- Closes the left end of the pleated cover over a machine's cross axis, and carries a rubber splash flap on its outside.
- Datum: the front face of the cast bridge and its underside at mid-span. The part lies on the bridge's end face, which has two M8 threads 20 mm behind the front, 72 and 202 mm up.
- The cover's end frame is stuck on with hook-and-loop tape. It reaches 125 mm in front of the bridge, and from 27 to 271 mm up.
- The flap's two M6 screws sit 25 mm up, one 85 mm in front and one 12 mm behind the front face. They reach 6 mm in.
- A sheet tray under the cover ends 1 mm from this part, 22 mm up.
- Cables run down the end face from 70 mm behind the front.
- Load: the cover's pull and a flap of 0.25 kg. Spray outside.
- One per machine, 60 a year.

This is a flat lid that stands out 130 mm in front of the bridge, so a plate does the job without a fold. It is 165 x 279 mm and overlaps the cover's frame by 5 mm in front and 8 mm on top. Behind, it laps 35 mm onto the casting, enough for the two M8 screws and well short of the cables.

The flap's screws decide the thickness. Nuts have no room: behind one screw the tray ends 1 mm away, and behind the other lies the casting. The threads must therefore be in the plate itself. At 8 mm the screws, which reach 6 mm in, hold by six turns and don't come out at the back. The same thickness keeps the overhang stiff.

I laser-cut the outline from mild steel and tap the two holes on a drill press. The lower front corner is cut off below the tray. The plate is small enough to tumble, and is then painted against the spray.

The model, in build123d:

```python
"""Left bridge end.

z is measured from the floor: the bridge's underside at mid-span is z = 1285. Its front face is y = 0, with +y to the rear, and its end face is x = 0, with -x outward.
"""

import math
from build123d import *

X, Y, Z = Vector(1, 0, 0), Vector(0, 1, 0), Vector(0, 0, 1)
SIDES = (1, -1)  # right, left
CLEAR = {3: 3.4, 4: 4.5, 5: 5.5, 6: 6.6, 8: 9, 10: 11, 12: 13.5}
LEAD_IN = 1
EDGE_BREAK = 0.3  # filed by hand on the cut edges of sheets, weldments and castings that are too large to tumble
SERVO_SPIGOT = 70
SERVO_CIRCLE = 90
BRIDGE_Z0 = 1285
SEAT_T = 5  # machined pads on the front face
Y_AXIS_Z = 1430
BK_AXIS = 48
Y_SCREW_Y = -SEAT_T - BK_AXIS
END_T, END_BEND, END_Y0, END_Y1, END_TOP, END_LIP, END_SCREWS = 8, 10, -130, 35, 1564, 26, [(20, 1357), (20, 1487)]
FLAP_SCREWS = [(y, 1310) for y in (-85, 12)]
TRAY_Z = 1307


def boss(d, length, spots, along, mode=Mode.ADD):
    with Locations(*[Plane(spot, z_dir=along) for spot in spots]):
        Cylinder(d / 2, length, align=(Align.CENTER, Align.CENTER, Align.MIN), mode=mode)


def drill(d, depth, spots, along):
    boss(d, depth, spots, along, Mode.SUBTRACT)


def outline(points):
    """A polygon of (u, v) or (u, v, corner radius)."""
    area = sum(a[0] * b[1] - b[0] * a[1] for a, b in zip(points, [*points[1:], points[0]]))
    with BuildSketch() as sketch:
        Polygon(*[p[:2] for p in (points if area > 0 else points[::-1])], align=None)
        for radius in sorted({p[2] for p in points if len(p) > 2 and p[2]}):
            corners = [Vector(p[:2]) for p in points if len(p) > 2 and p[2] == radius]
            fillet([v for v in sketch.vertices() if any((Vector(v) - c).length < 1e-4 for c in corners)], radius)
    return sketch.sketch


def prism(section, along, start, end, mode=Mode.ADD):
    """Extrudes a sketch or a polygon: (y, z) along X, (x, z) along Y, (x, y) along Z."""
    plane = Plane.YZ if along == X else Plane.XZ if along == Y else Plane.XY
    section = outline(section) if isinstance(section, list) else section
    extrude(Pos(along * start) * (plane * section), end - start, dir=along, mode=mode)


def turned(profile, spot=(0, 0, 0), along=Z, mode=Mode.ADD):
    """Revolves (radius, height) about the line through spot."""
    revolve(Plane(spot, z_dir=along) * (Plane.XZ * outline(profile)), Axis(spot, along), mode=mode)


def seat(d, depth, spot, along):
    """A bore for a spigot, with its lead-in."""
    turned([(0, 0), (d / 2 + LEAD_IN, 0), (d / 2, LEAD_IN), (d / 2, depth), (0, depth)], spot, along, Mode.SUBTRACT)


def beside(line, by):
    """The polyline moved to its left."""
    lefts = [Z.cross(Vector(b) - Vector(a)).normalized() for a, b in zip(line, line[1:])]
    mitres = [(a + b) / (1 + a.dot(b)) for a, b in zip([lefts[0], *lefts], [*lefts, lefts[-1]])]
    return [(p[0] + m.X * by, p[1] + m.Y * by) for p, m in zip(line, mitres)]


def folded(line, t, radius):
    """The section of a bent sheet that lies to the left of the polyline."""
    turns = [0, *[(Vector(b) - Vector(a)).cross(Vector(c) - Vector(b)).Z for a, b, c in zip(line, line[1:], line[2:])], 0]
    near = [(*p, turn and radius + t * (turn > 0)) for p, turn in zip(line, turns)]
    far = [(*p, turn and radius + t * (turn < 0)) for p, turn in zip(beside(line, t), turns)]
    return near + far[::-1]


def sharp_edges(part):
    """The outside edges at which the skin turns by over 30 degrees."""
    normals = {}
    for face in part.faces():
        for edge in face.edges():
            normals.setdefault(edge, []).append(face.normal_at(edge @ 0.5))
    return [edge for edge, (a, *others) in normals.items() for b in others if a.get_angle(b) > 30 and not part.part.is_inside(edge @ 0.5 + (a - b) / 10)]


def break_edges(part, over, size=EDGE_BREAK):
    """Chamfers the cut edges that are over so long, mostly the wall's thickness; size 0 gives the blank, as it is cut."""
    if size:
        chamfer([edge for edge in sharp_edges(part) if edge.length > over + size], size)


def square(side):
    return [(a * side / 2, b * side / 2) for a in SIDES for b in SIDES]


def four_on(circle):
    return square(circle / math.sqrt(2))


def handed(side):
    if side < 0:
        mirror(about=Plane.YZ, mode=Mode.REPLACE)


END_FOLDS = [(END_T, BRIDGE_Z0), (END_T, END_TOP), (END_T - END_LIP, END_TOP + END_LIP)]
FLAP_THREADS = (6, END_T, [(0, y, z) for y, z in FLAP_SCREWS], X)
END_MOTOR_HOLES = [(0, Y_SCREW_Y + y, Y_AXIS_Z + z) for y, z in four_on(SERVO_CIRCLE)]
side = -1
edge = 0

with BuildPart() as part:
    prism(folded(END_FOLDS if side > 0 else END_FOLDS[:2], END_T, END_BEND), Y, END_Y0, END_Y1)
    prism([(END_Y0, BRIDGE_Z0 - 1), (END_Y0 + 35, BRIDGE_Z0 - 1), (END_Y0, TRAY_Z)], X, 0, END_T, Mode.SUBTRACT)
    break_edges(part, END_T, edge)
    drill(CLEAR[8], END_T, [(0, y, z) for y, z in END_SCREWS], X)
    if side > 0:
        seat(SERVO_SPIGOT, END_T, (END_T, Y_SCREW_Y, Y_AXIS_Z), -X)
        drill(CLEAR[6], END_T, END_MOTOR_HOLES, X)
    else:
        drill(*FLAP_THREADS)
    handed(side)

result = part.part
```
